- Turns the hollow input shaft of a robot's forearm gear, by belt from a motor with a 40-tooth pulley; ratio one to one.
- Datum: end face of the shaft's hub, positive toward the gear.
- Hub: 27 across, standing 6.5 clear of the gear's housing; six M3 threads, 4.5 deep, on a 20.5 circle.
- The shaft's 14 mm bore must stay open, because a cable tube runs through it.
- Belt: HTD 3M, 9 wide, with its middle at −0.2.
- A guide disc, 42 across and 1 thick, goes behind the pulley under the same screws. The motor's pulley guides the belt's other edge.
- 0.5 N m, 5,000 rpm. Yearly need: 300.

The belt's middle lies almost on the hub's end face, so half of the toothed rim has to sit over the hub. The pulley is a ring with a recess 27 across and 5.5 deep. The recess centres it on the hub and stops 1 mm short of the gear's housing.

Behind the hub's face a 5 mm web takes six M3 screws and keeps the 14 mm bore open for the tube. The rim runs from −5 to 5.5; the belt covers −4.7 to 4.3, so it stays on the teeth with a little to spare at each edge.

Forty teeth give one to one. Their roots lie at about 34.8, which leaves 3.9 mm of metal over the hub. Aluminium 6061 is ample for 0.5 N m, a belt pull of some 26 N.

No flange is needed, as the guide disc does that work. The blank is sawn from toothed bar, then turned and drilled.

CAD program (CadQuery, mm):

```python
"""J4 pulley."""

import math
import cadquery as cq


def polar(radius, angle, centre=(0, 0)):
    return centre[0] + radius * math.cos(math.radians(angle)), centre[1] + radius * math.sin(math.radians(angle))


LEAD = 0.5  # lead-in chamfer
CLEAR = {2.5: 2.9, 3: 3.4, 4: 4.5, 5: 5.5, 6: 6.6, 8: 9}
BORE, HUB, HUB_CIRCLE, TEETH = 14, 27, 20.5, 40
BELT_PITCH = 3
BELT_LAND = 0.38
GROOVE_R, GROOVE_DEPTH, GROOVE_FLARE, TIP_R = 0.9, 1.28, 8, 0.3
WEB = 5
RIM = 5.5


def tip_d(teeth):
    return round(teeth * BELT_PITCH / math.pi - 2 * BELT_LAND, 1)


def toothed(body, teeth):
    """HTD 3M: round roots, flared flanks and rounded tips."""
    tip_r = tip_d(teeth) / 2
    root_x, root_y = polar(GROOVE_R, 90 + GROOVE_FLARE)
    end_x, end_y = polar(GROOVE_R + math.sin(math.radians(GROOVE_FLARE)), 90 + GROOVE_FLARE, (1, 0))
    gap = (
        cq.Workplane("XY", origin=(0, 0, -WEB - 1))
        .moveTo(end_x, end_y)
        .lineTo(root_x, root_y)
        .threePointArc((-GROOVE_R, 0), (root_x, -root_y))
        .lineTo(end_x, -end_y)
        .close()
        .extrude(WEB + RIM + 2)
        .val()
    )
    gaps = (
        cq.Workplane("XY")
        .polarArray(tip_r - GROOVE_DEPTH + GROOVE_R, 0, 360, teeth)
        .eachpoint(lambda loc: gap.moved(loc))
    )
    return (
        body.cut(gaps)
        .edges("|Z")
        .filter(lambda e: math.hypot(e.Center().x, e.Center().y) > tip_r - 0.01)
        .fillet(TIP_R)
    )


# Sits on the input end of a hollow gear.
blank = (
    cq.Workplane("XY", origin=(0, 0, -WEB))
    .circle(tip_d(TEETH) / 2)
    .extrude(WEB + RIM)
    .faces(">Z")
    .workplane()
    .hole(HUB, RIM)
    .faces(">Z")
    .edges(cq.selectors.RadiusNthSelector(0))
    .chamfer(LEAD)
)

result = (
    toothed(blank, TEETH)
    .faces("<Z")
    .workplane(origin=(0, 0, -WEB))
    .hole(BORE)
    .faces("<Z")
    .workplane(origin=(0, 0, -WEB))
    .polarArray(HUB_CIRCLE / 2, 0, 360, 6)
    .hole(CLEAR[3])
)
```
